Between an actuator's barrel and its front cap, one piece must centre the cap, hold the rod's plastic bush and take the outer end stop. The datum is the joint face of barrel and cap, with x forwards. The barrel's bore is 8.4 mm, and in it an O-ring, 6.8 mm inside with a 0.8 mm cord, needs a flat face at x = -1.0; it pushes forwards with up to 90 N. The cap has a 7.2 mm bore 2.7 mm deep, with a 0.2 mm chamfer at its mouth, then a 6.4 mm hole that opens into a recess, 7.3 mm wide and 0.6 mm deep, in its front face at x = 3.8. The bush is 6.06 mm outside and 3.3 mm long, and goes in from the rear. The 4.8 mm rod slides through, and its bush should be shielded from knocks in front. Make 1,500 a year for dry indoor use.

Barrel, cap and bush must share one axis, so their three seats belong on one turned piece, cut in one chucking. The steel is 303 stainless, because the front end stays visible and bare.

- The rear pilot is 8.37 mm in diameter and 1 mm long. Its flat rear face backs the O-ring.
- The body is 7.17 mm and fits the cap's bore. It ends 0.1 mm short of the bore's floor, so the shoulder behind it always seats on the cap's rear face. There 90 N gives about 9 MPa.
- The bush's seat is 6.0 mm, which presses the bush by 0.06 mm and leaves 0.58 mm of wall. A chamfered mouth starts it.
- The nose is 6.3 mm outside, with a 5.1 mm bore that clears the rod by 0.15 mm all round. It stops the bush in front and stands 0.3 mm out of the cap, so a knock meets steel first.

The part in CadQuery (millimetres):

```python
"""Guide sleeve. Centres the cap on the barrel and holds the rod's bush; its nose is the bright ring round the rod.
Z runs forwards along the rod, from the sleeve's rear face, which is the brief's x = -1.0."""

import cadquery as cq

STROKE = 19
CAP_X = 60.6
FACE_X = 64.4
END_PLAY = 0.15
MOUTH = 0.2
EDGE = 0.1
SPIGOT_X = 25.5
HOLDER_X = SPIGOT_X + END_PLAY
HOLDER_T = 1.65
REAR_CORD = 1
FRONT_CORD = 0.8
CORD_SQUEEZE = 0.1
LIMIT_T = 0.4
NUT_L = 9.4
NUT_HOME_X = HOLDER_X + HOLDER_T + REAR_CORD + LIMIT_T
PISTON_L = 1.4
LIMIT_X = NUT_HOME_X + NUT_L + PISTON_L + STROKE
FRONT_BORE_D = 8.4
NOSE_D = 6.3
NOSE_BORE = 5.1
NOSE_PROUD = 0.3
SLEEVE_D = 7.2
SLEEVE_SEAT_L = 2.7
GUIDE_D = 6
GUIDE_L = 3.3
SLEEVE_X = LIMIT_X + LIMIT_T + FRONT_CORD - CORD_SQUEEZE
SLEEVE_FIT_D = SLEEVE_D - 0.03
SLEEVE_PILOT_D = FRONT_BORE_D - 0.03
SLEEVE_COLLAR, SLEEVE_SHOULDER, SLEEVE_L = [x - SLEEVE_X for x in (CAP_X, CAP_X + SLEEVE_SEAT_L - 0.1, FACE_X + NOSE_PROUD)]


def turned(profile):
    """A round piece from its half section, as (diameter, z)."""
    half = [(d / 2, z) for d, z in profile]
    return cq.Workplane("XZ").polyline(half).close().revolve(360, (0, 0), (0, 1))


sleeve = turned([(GUIDE_D + 2 * MOUTH, 0), (SLEEVE_PILOT_D - 2 * MOUTH, 0), (SLEEVE_PILOT_D, MOUTH), (SLEEVE_PILOT_D, SLEEVE_COLLAR), (SLEEVE_FIT_D, SLEEVE_COLLAR),
                 (SLEEVE_FIT_D, SLEEVE_SHOULDER - MOUTH), (SLEEVE_FIT_D - 2 * MOUTH, SLEEVE_SHOULDER), (NOSE_D, SLEEVE_SHOULDER), (NOSE_D, SLEEVE_L - EDGE),
                 (NOSE_D - 2 * EDGE, SLEEVE_L), (NOSE_BORE, SLEEVE_L), (NOSE_BORE, GUIDE_L), (GUIDE_D, GUIDE_L), (GUIDE_D, MOUTH)])

result = sleeve
```
